This is the deck of a welded stand that carries a 950 kg palletizing robot. Positions are from its centre.
- Robot's base: eight M20 bolts at (±318, ±235) and (±235, ±318), reaching 23 mm below the base. Two 12 × 30 dowels at (280, 280) and (−280, −280), half their length in the deck.
- The base stands on four corner pads, from 180 to 360 both ways, and four side pads, 55 × 140, centred 338 out. These must not rock.
- Below: four 152.4 mm square tube legs centred at (±361, ±361), welded on all round. Between them run four rails, tubes 101.6 mm wide and 76.2 mm high, centred 369 out and welded to the deck's underside.
- Overturning moment up to 25 kN m, in any direction.
- The bare stand is lifted and clamped by this piece.
- Indoor, dusty; hands touch the edges.
- 150 a year.

The legs' outer faces stand 437 mm from the centre. A 900 mm square deck leaves a 13 mm ledge there for the fillet weld.

The worst bolt stands 395 mm from the centre and sees 25 kN m × 395 / Σx² = 15.8 kN, which is little for M20. The bolts reach 23 mm down, so the plate should offer about that much thread. I take 25.4 mm S235 plate, plasma-cut, which welds readily.

Welding pulls it out of flat, so the pads are milled afterwards, down to 24 mm. That leaves 1.4 mm to clean up. Only the pad areas are milled, 4 mm wider all round than the base's pads. The M20 threads and the reamed dowel holes follow in a jig, so welding can't move them. The rails' inner faces stand 318 mm out, so all eight M20 holes come out half over a rail's rounded edge, and drill and tap bite into it. The bolts themselves end 1 mm short of it. Where the tools reach the rail, 24 mm of deck already guide them, and the drill is fed slowly. So that they don't meet weld metal too, the rails' inner welds leave 40 mm free at each hole. On that side 490 of each rail's 570 mm stay welded.

Four 40 mm holes at (±270, ±135) take slings and clamps. They lie between the pads, clear of the milled areas. Both outer edges get a 1 mm chamfer. At the sling holes, sharp plasma-cut mouths could cut a sling or a hand, so both mouths of each are rounded to 3 mm before welding. For a textile sling that is still a sharp edge, and it must wear a protective sleeve there.

The model, in CadQuery:

```python
"""Pedestal top."""

import cadquery as cq

PLASMA_BREAK = 1  # chamfers on cut edges that a hand meets


def corners(x, y, centre=(0, 0)):
    return [(centre[0] + a * x, centre[1] + b * y) for a, b in ((1, 1), (-1, 1), (-1, -1), (1, -1))]


CORNER_PAD, SIDE_PAD = (180, 360), (55, 140, 338)  # the pads under the foot, which leave two notches in each edge: from and to; width, length and place
BASE_BOLTS = corners(318, 235) + corners(235, 318)
BASE_DOWEL, BASE_DOWELS = (12, 30), corners(280, 280)[::2]  # they place the base on its pedestal; one that stays in the base is driven out of it from above
TOP_PLATE = 25.4
TOP_SIDE = 900
TOP_FACED = 24  # after welding, the top is milled to this thickness under the base's pads
SLING_HOLE, SLING_HOLES = 40, corners(270, 135)  # under the base, between its pads: the pedestal is lifted and clamped by them
SLING_ROUND = 3  # on both mouths of each, for slings and hands


def pad_cuts(points, long, wide):
    return (
        cq.Workplane("XY", origin=(0, 0, TOP_FACED))
        .pushPoints(points)
        .rect(long, wide)
        .extrude(TOP_PLATE - TOP_FACED)
        .edges("|Z")
        .fillet(8)
    )


def dowel_hole(dowel):
    """A reamed hole for half of a dowel ISO 2338 (diameter, length), with the drill's point."""
    d, floor = dowel[0], TOP_FACED - dowel[1] / 2 - 0.5
    drill = d - 0.2  # a reamed hole is drilled under its size
    return (
        cq.Workplane("XZ")
        .polyline([(0, TOP_FACED + 0.3), (d / 2, TOP_FACED + 0.3), (d / 2, floor), (drill / 2, floor), (0, floor - 0.3 * drill)])
        .close()
        .revolve(360, (0, 0, 0), (0, 1, 0))
    )


# the plate, with both edges of its plasma-cut outline chamfered
plate = (
    cq.Workplane("XY")
    .box(TOP_SIDE, TOP_SIDE, TOP_PLATE, centered=(True, True, False))
    .edges("|Z")
    .fillet(6)
    .faces("|Z")
    .edges()
    .chamfer(PLASMA_BREAK)
)

plate = plate.cut(cq.Workplane("XY").pushPoints(SLING_HOLES).circle(SLING_HOLE / 2).extrude(TOP_PLATE))
plate = (
    plate.edges("%CIRCLE")
    .filter(lambda e: abs(e.radius() - SLING_HOLE / 2) < 0.01)
    .fillet(SLING_ROUND)
)

# the milled pads
corner_at = sum(CORNER_PAD) / 2
corner_side = CORNER_PAD[1] - CORNER_PAD[0] + 8
side_long, side_wide, side_at = SIDE_PAD[0] + 8, SIDE_PAD[1] + 8, SIDE_PAD[2]
plate = (
    plate.cut(pad_cuts(corners(corner_at, corner_at), corner_side, corner_side))
    .cut(pad_cuts([(side_at, 0), (-side_at, 0)], side_long, side_wide))
    .cut(pad_cuts([(0, side_at), (0, -side_at)], side_wide, side_long))
)

# Made after welding. The threads come out half over the rails, whose inner welds leave 40 free at each.
# Threads are plain, at the major diameter.
plate = plate.cut(cq.Workplane("XY").pushPoints(BASE_BOLTS).circle(20 / 2).extrude(TOP_PLATE))
for x, y in BASE_DOWELS:
    plate = plate.cut(dowel_hole(BASE_DOWEL).translate((x, y, 0)))

result = plate
```
